A robotic mower's three circuit boards need a housing that withstands water jets (IPX6) and draws the heat from two motor drivers. The controller, 92 × 92 mm, sits in the middle, with a 60 × 92 mm driver centred 79 mm to either side; each is 1.6 mm thick and held by four 2.9 mm screws, 4 mm in from its edges, and each driver sheds its heat through a 34 × 26 mm pad below it, 5 mm behind its centre. The housing stands on a deck plate with holes 72 mm either side of the middle and 28 mm forward, and 104 mm either side and 12 mm back; a flat lid, on spacers 2 mm above the housing, carries a relay 26 mm deep, which must stay 10 mm above the boards, and, seen from the front, M20 cable fittings enter the left wall at mid-length and the right wall 22 mm further forward. 4,000 a year.

Heat and water together call for a closed metal tub. Die-cast A380 brings walls, bosses and heat paths out of one tool, which 4,000 a year justify.

The tub is 232 × 106 × 50 mm with 3 mm walls and 1.5° of draft, and leaves about 3 mm round the row of boards. They stand on twelve bosses, 13 mm above the base. Under each driver the floor rises to 2 mm below the board, where the heat pad bridges the gap. This pedestal is hollow from below, so the wall stays 3 mm and casts soundly.

The relay hangs above the boards with some 11 mm between. A rim round the top gives the lid's gasket a flat seat, with six screw bosses outside the sealed room. Four more bosses take the deck's screws from below in blind holes, so none opens a way for water. The outer two stand only 0.3 mm from the pedestals at the floor and 1.2 mm at their tops. Left open, these gaps would need too thin a blade of steel in the die, so a web 7 mm wide and as high as the boss fills each. The holes for the cable fittings and the boards' screws are drilled after casting.

CAD program (build123d, mm):

```python
"""Electronics box. The origin is the middle of its underside, on the deck; z points up and -y forward. Seen from the front, -x is left."""

import math
from build123d import *

SIDES = (-1, 1)
UP = (0, 0, 1)
DOWN = (0, 0, -1)
DRAFT = 1.5  # default angle of lean()
SMALL_BOSS_D = 6
BOX = (232, 106, 50)
BOX_WALL = 3
BOX_RIM = (9, 4)
BOX_FEET, BOX_FOOT_Z = [(72, -28), (104, 12)], 10  # away from the boards' through-hole pins
FOOT_WEB = 7  # width of the webs that fill the narrow gaps between the outer feet and the pedestals
HEAT_PAD = (34, 26, 2, 5)  # on a pedestal under each driver: width, length, gap, y
LID_SCREWS = [(x, y) for x in (12 - BOX[0] / 2, 0, BOX[0] / 2 - 12) for y in (-BOX[1] / 2 - 4.5, BOX[1] / 2 + 4.5)]
BOARD_Z = 13
CONTROLLER, DRIVER, DRIVER_X = (92, 92), (60, 92), 79
GLAND_Z = 30
GLANDS = [((-1, 0), 0, 20, 12), ((1, 0), -22, 20, 0)]  # wall, place along it, thread, bore; the second takes a socket in place of a gland


def lean(height, angle=DRAFT):
    return height * math.tan(math.radians(angle))


def both(points):
    return [(s * p[0], *p[1:]) for p in points for s in SIDES]


def pair(shape):
    return [shape, shape.mirror(Plane.YZ)]


def grown(points, by):
    """An anticlockwise polygon with each side moved outward."""
    pts = [Vector(*p) for p in points]
    normals = [Vector((b - a).Y, -(b - a).X).normalized() for a, b in zip(pts, pts[1:] + pts[:1])]
    return [tuple(p + (m + n) * (by / (1 + m.dot(n))))[:2] for p, m, n in zip(pts, normals[-1:] + normals, normals)]


def outline(points, radii=0):
    """A polygon's wire, with a radius for all corners or for each."""
    pts = [Vector(*p) for p in points]
    radii = radii if isinstance(radii, (list, tuple)) else [radii] * len(pts)
    corners = []
    for a, p, b, r in zip(pts[-1:] + pts, pts, pts[1:] + pts[:1], radii):
        u, v = (a - p).normalized(), (b - p).normalized()
        half = math.radians(u.get_angle(v)) / 2
        corners.append([p + u * (r / math.tan(half)), p + (u + v).normalized() * (r / math.sin(half) - r), p + v * (r / math.tan(half))] if r > 0 else [p])
    edges = []
    for here, there in zip(corners, corners[1:] + corners[:1]):
        edges += [Edge.make_three_point_arc(*here)] if len(here) == 3 else []
        edges += [Edge.make_line(here[-1], there[0])] if (here[-1] - there[0]).length > 1e-5 else []
    return Wire(edges)


def prism(points, start, end, radii=0, flare=0.0, plane=Plane.XY, by=0.0):
    """A polygon on plane, grown by some, from start to end along the normal; it flares toward end by that angle."""
    radii = radii if isinstance(radii, (list, tuple)) else [radii] * len(points)
    wires = [plane.offset(h) * outline(grown(points, g), [max(r + g, 0.3) if r else 0 for r in radii]) for h, g in ((start, by), (end, by + lean(abs(end - start), flare)))]
    return Solid.make_loft(wires, True) if flare else Solid.extrude(Face(wires[0]), plane.z_dir * (end - start))


def oblong(x0, x1, y0, y1):
    return [(x0, y0), (x1, y0), (x1, y1), (x0, y1)]


def centred(width, length):
    return oblong(-width / 2, width / 2, -length / 2, length / 2)


def peg(at, way, d, length, flare=0.0):
    """A round boss, pin or hole from at along way; it flares by that angle."""
    plane = Plane(at, z_dir=way)
    return Solid.make_cone(d / 2, d / 2 + lean(length, flare), length, plane) if flare else Solid.make_cylinder(d / 2, length, plane)


BOX_DRAFT = 1.5


def board_holes(size):
    return [(x * (size[0] / 2 - 4), y * (size[1] / 2 - 4)) for x in SIDES for y in SIDES]


BOARD_SCREWS = board_holes(CONTROLLER) + [(s * DRIVER_X + x, y) for s in SIDES for x, y in board_holes(DRIVER)]


def gland_plane(wall, along):
    """On the outside of that wall, which leans by its draft."""
    out = Vector(*wall)
    reach = abs(wall[0]) * BOX[0] / 2 + abs(wall[1]) * BOX[1] / 2 - lean(BOX[2] - GLAND_Z, BOX_DRAFT)
    return Plane(out * reach + Vector(abs(wall[1]), abs(wall[0])) * along + (0, 0, GLAND_Z), x_dir=(-wall[1], wall[0], 0), z_dir=out + (0, 0, -lean(1, BOX_DRAFT)))


def box_body(d):
    width, length, t, y = HEAT_PAD
    with BuildPart() as body:
        add(prism(centred(*BOX[:2]), BOX[2] + d, d, 8, -BOX_DRAFT, by=lean(d, BOX_DRAFT) - d))
        add(pair(Pos(DRIVER_X, y) * prism(centred(width, length), BOARD_Z - t - BOX_WALL + d, -1, 2, 4, by=d)), mode=Mode.SUBTRACT)
    return body.part


def box_rim(start, end, flare=0.0):
    with BuildPart() as rim:
        add(prism(centred(*BOX[:2]), start, end, 1, flare, by=BOX_RIM[0] + 1))
    return rim.part


drilled = True

height = BOX[2]
with BuildPart() as box:
    add([box_body(0), box_rim(height, height - BOX_RIM[1], -BOX_DRAFT)])
    add([Pos(x, y - math.copysign(1.2, y)) * prism(centred(8.4, 11.4), height - 1, height - 13, 3.5, -3) for x, y in LID_SCREWS])
    add(box_body(BOX_WALL), mode=Mode.SUBTRACT)
    add([peg((x, y, BOARD_Z), DOWN, SMALL_BOSS_D, BOARD_Z - 1, 3) for x, y in BOARD_SCREWS])
    add([peg((x, y, BOX_FOOT_Z), DOWN, 7.5, BOX_FOOT_Z - 1, 3) for x, y in both(BOX_FEET)])
    foot_x, foot_y = BOX_FEET[1]
    add(pair(prism(oblong(DRIVER_X + HEAT_PAD[0] / 2 + 2, foot_x, foot_y - FOOT_WEB / 2, foot_y + FOOT_WEB / 2), BOX_FOOT_Z, 1, flare=3)))  # from within the pedestal's wall to the foot's axis
    add([peg((x, y, 0), UP, 3.7, BOX_FOOT_Z - 2, -2) for x, y in both(BOX_FEET)], mode=Mode.SUBTRACT)
    add([peg((x, y, height), DOWN, 3.7, 10, -2) for x, y in LID_SCREWS], mode=Mode.SUBTRACT)
    if drilled:
        add([peg((x, y, BOARD_Z), DOWN, 2.3, 7) for x, y in BOARD_SCREWS], mode=Mode.SUBTRACT)
        add([gland_plane(wall, along) * peg((0, 0, 1), DOWN, d + 0.2, 5) for wall, along, d, bore in GLANDS], mode=Mode.SUBTRACT)

result = box.part
```
